This housing tilts between two fork cheeks, 98 apart, and holds the gears of a robot's last two axes. Distances are from the point where the bend axis (left-right) crosses the twist axis (forward), in mm.

- Left: bearing 78 across, seated at 33, with a seal outside it to 47; gear ring 70, seated at 22, twelve M3 on 62; shaft support 54, to 15.
- Right: trunnion pilot 42; flange 62, seated at 35, six M4 on 53; 4 mm setting hole 38.5 above the axis.
- Front: nose face at 50, 3 mm dowel 34 up; gear ring 60, seated at 47, twelve M3 on 54; cartridge 27, flange 44 seated at 37.7, two M3 on 37.
- Rear: M6 grease nipple.
- Peak torque: bend 82 N m, twist 43 N m.
- Grease-tight, light; 1,200 a year.

Two barrels crossing at right angles, with bores that meet in the middle, make a poor billet part but a simple casting. So the body is A356, sand cast round one core that opens the bend axis from side to side. The front bores are cut from the solid.

The main barrel is about 88 mm across and 94 long. That leaves 2 mm to each cheek and a wall of about 5 mm round the 78 mm bearing, the thinnest ring in the body.

On each side the bores step down inward, so every seat is cut from the face where its part goes in, and bearing, gear ring and shaft support share one axis. The bend ring's screws must hold 82 / 0.031 = 2.6 kN at their circle, or 220 N each by friction, which M3 threads 7.5 mm deep in aluminium can do.

Grease enters at the rear, right behind the gears in the centre.

The part in build123d (millimetres):

```python
"""Wrist body."""

import functools
import math
from collections import namedtuple
from build123d import *

CENTRE = [(0, 0)]
Bore = namedtuple("Bore", "name axis d top floor at fit cored tilt", defaults=(CENTRE, False, 0, 0))
Holes = namedtuple("Holes", "name axis d top floor at kind tilt swing", defaults=("clear", 0, 0))
BLIND = {"blind": 118, "ream": 140, "ream to the point": 118, "tap": 140}  # with the angles of their drills
Flat = namedtuple("Flat", "name axis outline top floor tilt", defaults=(0,))
Cup = namedtuple("Cup", "outer wide circle pitch deep boss bore boss_circle boss_screws boss_screw hub hub_high ratio")


class Bearing(namedtuple("Bearing", "bore outer wide")):
    """One ring is pressed, in an N7 seat or on an m5 journal; the other slides in H7 or on g6, so that no press goes through the balls."""

    seat = property(lambda self: self.outer - (0.02 if self.outer > 30 else 0.015))
    journal = property(lambda self: self.bore + (0.02 if self.bore > 50 else 0.015))
    sliding_seat = property(lambda self: self.outer + CLOSE)
    bonded_seat = property(lambda self: self.outer + 0.03)
    sliding_journal = property(lambda self: self.bore - CLOSE)


def polar(r, angle, at=(0, 0)):
    return at[0] + r * math.cos(math.radians(angle)), at[1] + r * math.sin(math.radians(angle))


def circle_of(d, count, first=0, at=(0, 0)):
    return [polar(d / 2, first + 360 * k / count, at) for k in range(count)]


def corners(*points):
    """An outline is the circles (u, v, radius) that it wraps anticlockwise; here from its corners and their radii."""
    out = []
    for before, (u, v, r), after in zip(points[-1:] + points[:-1], points, points[1:] + points[:1]):
        come, go = math.atan2(v - before[1], u - before[0]), math.atan2(after[1] - v, after[0] - u)
        turn = (go - come + math.pi) % math.tau - math.pi
        r = math.copysign(r, turn)
        out.append((*polar(r / math.cos(turn / 2), math.degrees(come + turn / 2) + 90, (u, v)), r))
    return out


def oblong(u0, u1, v0, v1, r):
    return corners((u0, v0, r), (u1, v0, r), (u1, v1, r), (u0, v1, r))


def grown(outline, by):
    return [(u, v, r + by) for u, v, r in outline]


PITCH = {3: 0.5, 4: 0.7, 5: 0.8, 6: 1, 8: 1.25, 10: 1.5, 12: 1.75, 14: 1, 16: 2, 36: 1.5, 75: 2}
CLOSE = 0.01  # the play of what centres a gear set or slides in a bearing
LEAD = 0.5  # lead-in chamfer
STOCK = 3  # on the machined faces of castings
DRAFT = 1.5
PRINT = 25  # length of core prints
SMALL_ZERO_PIN = 4
BEND_GEAR = Cup(70, 7.5, 62, 50.8, 21.3, 32, 16, 24, 8, 3, 21, 4.7, 100)
TWIST_GEAR = Cup(60, 6.5, 54, 43.2, 21.4, 27.2, 11, 19, 6, 3, 18.8, 4.6, 80)
SLIM_BEARING = Bearing(60, 78, 10)
BEND_SEAL = Bearing(65, 78, 4)
MESH_SHIM = 0.3
BEND_ZERO = (0, 38.5)
WRIST_R, WRIST_HALF, WRIST_FRONT = 44, 47, 50
BEND_SPLINE_Y, TWIST_SPLINE_X, BEND_BEARING_Y = 22, 47, WRIST_HALF - BEND_SEAL.wide - SLIM_BEARING.wide
BEND_SPLINE_SCREWS, TWIST_SPLINE_SCREWS = circle_of(BEND_GEAR.circle, 12, 15), circle_of(TWIST_GEAR.circle, 12, 15)
TRUNNION_SCREWS = circle_of(53, 6, 30)
TRUNNION_SEAT = 35
CARTRIDGE_SCREWS, CARTRIDGE_SEAT, CARTRIDGE_D = circle_of(37, 2, 90), 38, 27
CARTRIDGE_FLANGE, CARTRIDGE_FLOOR = 44, CARTRIDGE_SEAT - MESH_SHIM
NOSE_DOWEL = (0, 34)
TRUNNION_PILOT = 42
SUPPORT_D = 54
SUPPORT_Y = 15
WRIST_CUTS = [
    Bore("left face", "Y", 112, WRIST_HALF + STOCK, WRIST_HALF, cored=56),
    Bore("bend bearing seat", "Y", SLIM_BEARING.seat, WRIST_HALF, BEND_BEARING_Y, fit=True, cored=58),
    Bore("bend spline seat", "Y", BEND_GEAR.outer, BEND_BEARING_Y, BEND_SPLINE_Y, fit=True, cored=40),
    Bore("shaft support seat", "Y", SUPPORT_D, BEND_SPLINE_Y, SUPPORT_Y, fit=True, cored=40),
    Holes("bend spline screws", "Y", 3, BEND_SPLINE_Y, BEND_SPLINE_Y - 7.5, BEND_SPLINE_SCREWS, "tap"),
    Bore("right face", "Y", 112, -WRIST_HALF - STOCK, -WRIST_HALF, cored=30),
    Bore("trunnion recess", "Y", 64, -WRIST_HALF, -TRUNNION_SEAT, cored=30),
    Bore("trunnion pilot", "Y", TRUNNION_PILOT, -TRUNNION_SEAT, -16, fit=True, cored=32),
    Holes("trunnion screws", "Y", 4, -TRUNNION_SEAT, -TRUNNION_SEAT + 9, TRUNNION_SCREWS, "tap"),
    Holes("bend zero", "Y", SMALL_ZERO_PIN, -WRIST_HALF, -WRIST_HALF + 6, [BEND_ZERO], "ream"),
    Bore("front face", "X", 104, WRIST_FRONT + STOCK, WRIST_FRONT),
    Bore("twist spline seat", "X", TWIST_GEAR.outer, WRIST_FRONT, TWIST_SPLINE_X, fit=True),
    Bore("cartridge recess", "X", CARTRIDGE_FLANGE + 1, TWIST_SPLINE_X, CARTRIDGE_FLOOR),
    Bore("cartridge seat", "X", CARTRIDGE_D, CARTRIDGE_FLOOR, 12, fit=True),
    Holes("twist spline screws", "X", 3, TWIST_SPLINE_X, TWIST_SPLINE_X - 9, TWIST_SPLINE_SCREWS, "tap"),
    Holes("cartridge screws", "X", 3, CARTRIDGE_FLOOR, CARTRIDGE_SEAT - 7, CARTRIDGE_SCREWS, "tap"),
    Holes("nose dowel", "X", 3, WRIST_FRONT, WRIST_FRONT - 7, [NOSE_DOWEL], "ream"),
    Bore("grease inlet seat", "X", 14, -WRIST_R - 2, -WRIST_R + 1),
    Holes("grease way", "X", 5, -WRIST_R + 1, -20, CENTRE),
    Holes("grease inlet", "X", 6, -WRIST_R + 1, -WRIST_R + 10, CENTRE, "tap")]
WAY = {"X": Vector(1, 0, 0), "Y": Vector(0, 1, 0), "Z": Vector(0, 0, 1)}
CUT = Mode.SUBTRACT


def across(axis, level):
    return {"X": Plane.YZ.offset(level), "Y": Plane.XZ.offset(-level), "Z": Plane.XY.offset(level)}[axis]


def facing(way, level=0, at=(0, 0)):
    """The place at that level of an axis, with its own z along "+X", "-Y" and so on."""
    plane = across(way[1], level)
    return Location(Plane(plane.from_local_coords(at), x_dir=plane.x_dir, z_dir=WAY[way[1]] * (1 if way[0] == "+" else -1)))


def tangents(outline):
    """For each circle of an outline: where the outline meets it, the middle of its arc, and where it leaves."""
    pairs = zip(outline, outline[1:] + outline[:1])
    normals = [math.degrees(math.atan2(b[1] - a[1], b[0] - a[0]) - math.acos((a[2] - b[2]) / math.dist(a[:2], b[:2]))) for a, b in pairs]
    arcs = []
    for (u, v, r), come, go in zip(outline, normals[-1:] + normals[:-1], normals):
        turn = (go - come) % 360 if r > 0 else -((come - go) % 360)
        arcs.append([polar(r, come + turn * part, (u, v)) for part in (0, 0.5, 1)])
    return arcs


def sketch_of(plane, outline):
    with BuildSketch(plane) as sketch:
        if len(outline) == 1:
            with Locations(outline[0][:2]):
                Circle(outline[0][2])
        else:
            arcs = tangents(outline)
            with BuildLine():
                for arc, following in zip(arcs, arcs[1:] + arcs[:1]):
                    ThreePointArc(*arc)
                    Line(arc[2], following[0])
            make_face()
    return sketch.sketch


def slab(axis, outline, start, end, draft=0, edge=0, mode=Mode.ADD, tilt=0):
    """An outline drawn from start to end; it narrows by the draft, and its far edge is rounded."""
    with BuildPart() as piece:
        first = sketch_of(across(axis, start), outline)
        if draft:
            loft([first, sketch_of(across(axis, end), grown(outline, -abs(end - start) * math.tan(math.radians(draft))))], ruled=True)
        else:
            extrude(first, end - start, dir=WAY[axis])
        if edge:
            fillet(piece.faces().sort_by(Axis((0, 0, 0), WAY[axis] * (end - start)))[-1].edges(), edge)
    return add(piece.part, rotation=(0, tilt, 0), mode=mode)


def parted(outline, right, left, draft=DRAFT, edge=0, mode=Mode.ADD, tilt=0):
    """A side outline drawn both ways from the parting y = 0, with draft."""
    for end in (right, left):
        slab("Y", outline, 0, end, draft, edge, mode, tilt)


def spun(profile, axis="Z", at=CENTRE, mode=Mode.ADD, tilt=0, swing=0):
    """A profile of (radius, level) revolved about an axis."""
    with BuildPart() as piece:
        with BuildSketch(Plane.XZ):
            with BuildLine():
                Polyline(*profile, close=True)
            make_face()
        revolve(axis=Axis.Z)
    return add([Rot(0, tilt, swing) * facing("+" + axis, 0, place) * piece.part for place in at], mode=mode)


def drilled(cut):
    """The drill's diameter and the depth of its shoulder for a hole."""
    deep = abs(cut.floor - cut.top)
    if cut.kind.startswith("tap"):
        return round(cut.d - PITCH[cut.d] + 0.01, 1), deep + 3 * PITCH[cut.d]
    return (cut.d - 0.2, deep + (cut.kind == "ream")) if cut.kind.startswith("ream") else (cut.d, deep)


def cutter(cut):
    """The solids that a cut takes away."""
    if isinstance(cut, Flat):
        return slab(cut.axis, cut.outline, cut.top, cut.floor, mode=Mode.PRIVATE, tilt=cut.tilt).solids()
    r, deep, way = cut.d / 2, abs(cut.floor - cut.top), math.copysign(1, cut.floor - cut.top)
    wall = [(r, 0), (r, deep), (0, deep)]
    if isinstance(cut, Bore) and cut.fit:
        wall = [(r + LEAD, 0), (r, LEAD)] + wall[1:]
    elif isinstance(cut, Holes) and cut.kind in BLIND:
        d, shoulder = drilled(cut)
        point = d / 2 / math.tan(math.radians(BLIND[cut.kind] / 2))
        wall = dict.fromkeys(wall[:2] + [(d / 2, deep), (d / 2, shoulder), (0, shoulder + point)])
    profile = [(0, cut.top)] + [(r, cut.top + way * z) for r, z in wall]
    return spun(profile, cut.axis, cut.at, Mode.PRIVATE, cut.tilt, getattr(cut, "swing", 0)).solids()


def machine(cuts):
    if cuts:
        add([solid for cut in cuts for solid in cutter(cut)], mode=CUT)


@functools.cache
def wrist_body_form():
    with BuildPart() as drafted:
        parted(oblong(-60, WRIST_FRONT + STOCK, -60, 60, 5), -55, 55, 2)
    with BuildPart() as form:
        parted([(0, 0, WRIST_R + 1)], -WRIST_HALF - STOCK, WRIST_HALF + STOCK)
        spun([(0, 0), (42, 0), (41, WRIST_FRONT + 5), (0, WRIST_FRONT + 5)], "X")
        add(drafted.part, mode=Mode.INTERSECT)
    return form.part


@functools.cache
def wrist_body_cores():
    with BuildPart() as core:
        spun([(0, -WRIST_HALF - PRINT), (16.5, -WRIST_HALF - PRINT), (18, -20), (22, -16), (22, BEND_SPLINE_Y + STOCK), (32, BEND_SPLINE_Y + STOCK),
              (30.5, WRIST_HALF + PRINT), (0, WRIST_HALF + PRINT)], "Y")
    return core.part


form = wrist_body_form()
cores = wrist_body_cores()
cuts = WRIST_CUTS

with BuildPart() as piece:
    add(form)
    if cores:
        add(cores, mode=CUT)
    machine(cuts)

result = piece.part
```
